This cover closes a timer's electronics behind a cabinet panel. Depths in mm run back from the timer's face; x is to the right seen from behind, y up, both from the centre.
- It slides forward into a collar, 41.4 x 72.4 inside with R3.4 corners, which ends at depth 19.8. Stops stand at 12.8.
- The collar's top and bottom walls have a window each: 9.6 wide, centred, from 12.5 to 16.1. The wall's inner face there is at y ±36.3.
- Boards are 35 wide up to depth 70.5, and at most 32 wide from there to 83.1.
- A plug base, 34.7 x 65.6, seats against the inside of the rear at 85.2. Its boss, diameter 28, passes through to 90.
- Two 2.9 screws at (−11, 15.5) and (11, −15.5) hold the base; their heads, 2.4 high, stay below 90.
- Plugging loads the base with 80 N either way.
- Mains inside: UL 94 V-0. 50,000 a year.

A deep box with one open end suits injection moulding, in ABS V0. Outside and inside both taper 1° a side, so the wall stays 1.6 along the whole 74 of length and the shell leaves its core. At depth 70.5 the inside is still 36 wide, which clears the boards by 0.5 a side.

The front is 41.2 x 72.2 and overlaps the collar by 7. A barb 9 wide stands at top and bottom. Its ramp rises 0.9 over 2.6 to spread the collar, and its square back locks at depth 16, 0.1 ahead of the window's edge. Under an 80 N pull each barb carries 40 N on 9 x 0.68, or 6.5 MPa.

The rear wall has a hole of 28.4 for the boss and two of 3.2 for the screws. Its outer face lies at 86.8, so the screw heads end at 89.2, short of the socket.

The part in build123d (millimetres):

```python
"""Shell."""

from build123d import *

DRAFT = 0.5
SUB = Mode.SUBTRACT
SHELL_W, SHELL_H, SHELL_R, SHELL_WALL, SHELL_FRONT, SHELL_BACK = 41.2, 72.2, 3.4, 1.6, 12.8, 86.8
SHELL_FLOOR = SHELL_BACK - SHELL_WALL
BARB_W = 9
BARB_H = 0.9
BARB_LAND = 0.6
BARB_BACK = 16
BOSS_D = 28
SCREW_D = 2.9
SCREW_PLACES = [(-11, 15.5), (11, -15.5)]


def at(z):
    return Plane.XY.offset(z)


with BuildPart() as room:
    with BuildSketch(at(SHELL_FRONT)):
        RectangleRounded(SHELL_W - 2 * SHELL_WALL, SHELL_H - 2 * SHELL_WALL, SHELL_R - SHELL_WALL)
    extrude(amount=SHELL_FLOOR - SHELL_FRONT, taper=2 * DRAFT)
    fillet(room.edges().group_by(Axis.Z)[-1], 0.4)
with BuildPart() as shell:
    with BuildSketch(at(SHELL_FRONT)):
        RectangleRounded(SHELL_W, SHELL_H, SHELL_R)
    extrude(amount=SHELL_BACK - SHELL_FRONT, taper=2 * DRAFT)
    fillet(shell.edges().group_by(Axis.Z)[-1], 1.5)
    add(room.part, mode=SUB)
    with BuildSketch(Plane.YZ):  # barbs for the collar's latch arms
        top = SHELL_H / 2
        Polygon((top - 0.5, SHELL_FRONT), (top, SHELL_FRONT), (top + BARB_H, BARB_BACK - BARB_LAND), (top + BARB_H, BARB_BACK), (top - 0.5, BARB_BACK), align=None)
        mirror(about=Plane.YZ)
    extrude(amount=BARB_W / 2, both=True)
    with BuildSketch(at(SHELL_FLOOR)):
        Circle(BOSS_D / 2 + 0.2)
        with Locations(*SCREW_PLACES):
            Circle(SCREW_D / 2 + 0.15)
    extrude(amount=SHELL_WALL, mode=SUB)

result = shell.part
```
